A litter bin hangs in a sheet collar and is closed by a filter from above. I need the piece round its mouth that it hangs by. 200 a year.

Datum is the bin's centre, y rearward. The bin's walls measure 304 × 268 mm outside, x by y. The collar is 307 × 271 inside with a 2 mm wall. The filter's foam gasket presses on top: outline 300 × 195, 16 mm wide all round, centred at y -36.5. A carrying bar of 12 mm crosses the bin at y 0, just below, and must be reached by hand. Litter is thrown in fast from the rear, and grit should not hit the filter.

Clear room: 330 mm across, y -146 to +141. Full of wet sand the bin weighs about 23 kg. It gets hosed out.

One flat plate is hanger, gasket face and grit shield, but as a shield it falls short. It is laser-cut from 1.5 mm stainless 304, because the bin is hosed out and a coating would wear off where the rim rubs on the collar.

Outside it is 324 × 276 mm. That covers the collar's 311 × 275 mm all round, so the bin can't drop through. The 230 N of a full bin passes into the collar within about 3 mm of the bin's wall, so thin sheet is enough.

The opening is 268 × 163 mm, exactly the inside of the gasket, so the rim backs the foam over its full width. Because the filter sits forward, 93 mm at the rear stay closed, from y +45 back. That stops only the highest grit. The lip of the bin's sill ends at y +49, 57 mm under the rim, and points 50° up and forward, so grit that leaves it crosses the rim 57 / tan 50° = 48 mm further on, at about y +1. That is 44 mm inside the opening, and the grit hits the filter. Grit that flies in flatter, at 40° just over the lip, crosses at about y -20, and at 30°, after a bounce off the inlet's roof, at about y -50. The rim can't be closed that far forward, because the hand reaches the bar there. So the filter's designer is asked for a shield under the filter: a stainless wire mesh of 284 × 179 mm, with 1 mm openings and 0.4 mm wire, glued under the foam with 8 mm of lap all round. The foam's outer 8 mm still seal on bare metal, and the foam gives way to the mesh, which is 0.8 mm thick where its wires cross. The mesh belongs to the filter, so the model below shows only the rim. The filter doesn't have it yet, and until it does, the grit still hits the filter. A closed sheet would catch the dust that drops from the filter; the mesh lets it fall back into the bin. It lifts away with the filter, so the bar can still be reached, and half of the opening's area stays free for the air. Sand finer than 1 mm still gets through to the filter. The carrying bar still has 39 mm of hand room behind it. The rim is welded to the bin's walls.

The part in CadQuery (millimetres):

```python
"""Bin rim."""

import cadquery as cq

BIN_Y = -366
BIN_T = 1.5
BIN_RIM = (324, 276)
FILTER = (300, 195)
FILTER_Y = -402.5
GASKET_W = 16


def rounded(width, height, radius, centre=(0, 0)):
    return (
        cq.Workplane("XY")
        .center(*centre)
        .rect(width, height)
        .extrude(BIN_T)
        .edges("|Z")
        .fillet(radius)
    )


rim = rounded(*BIN_RIM, 6).cut(
    rounded(FILTER[0] - 2 * GASKET_W, FILTER[1] - 2 * GASKET_W, 10, (0, FILTER_Y - BIN_Y))
)

result = rim
```
